After assembly, a servo motor's rotor is balanced for 6,000 rpm by drilling away metal near both its ends. That metal has to come from a ring at each end of the magnets.

1. The shaft's seat is 15.03 mm across. At the front, 4 mm are free between the shaft's collar and the rotor core.
2. The magnets' outer faces lie on a 33.4 mm circle. The ring should stop them from creeping endways and mustn't short-circuit their field.
3. The finished rotor passes through a 35 mm stator bore.
4. The rotor runs hot, above 100 °C.
5. Two go into each motor, 4,000 a year.

A steel ring would draw the magnets' field across their ends, so the metal must be non-magnetic. Brass C360 is, and at 8.5 g/cm³ a small drilled hole takes out more mass than in aluminium. It also turns quickly from bar.

The outside is 33 mm. This covers the magnets' ends almost to their outer face and still leaves 1 mm all round in the stator bore. The length is the 4 mm available, and the ring weighs about 23 g.

The bore is reamed to 15 mm and pressed onto the 15.03 mm seat, with 0.5 mm lead-ins at both ends so it can go on either way round. Brass grows more than steel: over 100 K the bore gains about 0.012 mm on the shaft and loses much of its grip. The ring is therefore also bonded to the core's end face.

The model, in CadQuery:

```python
"""Balance ring."""

import cadquery as cq

EDGE, LEAD_IN = 0.3, 0.5
CORE_BORE = 15
RING_D, RING_L = 33, 4


def half_section(*points):
    """The half section of a round piece, from (diameter, z) corners."""
    return cq.Workplane("XZ").polyline([(d / 2, z) for d, z in points]).close()


def bush_section(bore, outside, length, lead=LEAD_IN):
    """A plain ring with lead-ins in its bore and broken edges."""
    return half_section(
        (bore + 2 * lead, 0),
        (outside - 2 * EDGE, 0),
        (outside, EDGE),
        (outside, length - EDGE),
        (outside - 2 * EDGE, length),
        (bore + 2 * lead, length),
        (bore, length - lead),
        (bore, lead),
    )


ring = bush_section(CORE_BORE, RING_D, RING_L).revolve(360, (0, 0), (0, 1))

result = ring
```
